One housing is to serve four LED lamps and a small camera on an underwater vehicle, so we need 60 a year. It stays dry inside at 800 m and is tested at 100 bar.

Measure from the window's inner face, backward. The window is sapphire, 48 mm across, and seals on a 41 × 1.5 mm O-ring. A screwed ring, M50 × 1.5, holds it and reaches back 18 mm. An aluminium disc, 37.05 mm across and 7 mm thick, carries the LED board or camera; its front lies at 7 mm, and it passes 18 W of heat into the housing. The camera reaches back to 37 mm, and its wires need 25 mm more.

Clamps of 42 mm bore grip the outside between 48 and 72 mm. An M12 connector with a 10 mm thread seals on the flat rear face.

Pressure, salt water and clamping all fall on one small tube. Stainless 316 needs no coating that a clamp could scratch through. The body is turned from 52 mm bar, one end after the other.

Behind the thread it is 42 mm outside and 34 inside. At 10 MPa the hoop stress is 2 × 10 × 21²/(21² − 17²) = 58 MPa, well below yield. The rear wall is 12 mm thick, enough for the connector's whole thread.

The front bore is 37 mm and ends on a shoulder at 14 mm. The aluminium disc is pressed down to it, so the board always sits at the same depth. Steel conducts poorly, but the path is short: 18 W through 6.5 mm of wall costs about 8 K, and the screwed ring round it adds a few more.

The window rests on a land from 37 to 41 mm, which bears about 54 MPa under test. Outside it, a 1.2 mm step squeezes the O-ring by 20%. The body is 78 mm long, so the plain cylinder runs 4 mm past the clamps.

The model, in FreeCAD:

```python
"""Lamp body. z runs forward, from 0 at the front of the screwed ring; the window's inner face lies at z = -12."""

import FreeCAD as App
import Part
from FreeCAD import Vector

LAMP_D = 42
LAMP_L = 90
BEZEL_L = 30
LAMP_THREAD = 50
LIP = 4
LAMP_GLASS = 8
LED_RECESS = 7
LAMP_BORE = 37
SEAT_T = 7
SEAL_SEAT = 1.2


def section(corners):
    """A turned profile from corners (diameter, z)."""
    points = [Vector(d / 2, 0, z) for d, z in corners]
    return Part.Face(Part.makePolygon(points + points[:1]))


def turned(corners):
    return section(corners).revolve(Vector(0, 0, 0), Vector(0, 0, 1), 360)


def seal_face(thread, face):
    """Corners of the face under a window, with the step that holds its O-ring."""
    return [(thread - 9, face), (thread - 9, face - SEAL_SEAT), (thread - 2, face - SEAL_SEAT), (thread, face - SEAL_SEAT - 1)]


face = -LIP - LAMP_GLASS
ledge = face - LED_RECESS - SEAT_T

result = turned([(LAMP_BORE, ledge), (LAMP_BORE, face), *seal_face(LAMP_THREAD, face), (LAMP_THREAD, 3 - BEZEL_L), (LAMP_D, -1 - BEZEL_L), (LAMP_D, 2 - LAMP_L), (LAMP_D - 4, -LAMP_L),
                 (12, -LAMP_L), (12, 12 - LAMP_L), (LAMP_BORE - 3, 12 - LAMP_L), (LAMP_BORE - 3, ledge)])
Part.show(result)
```
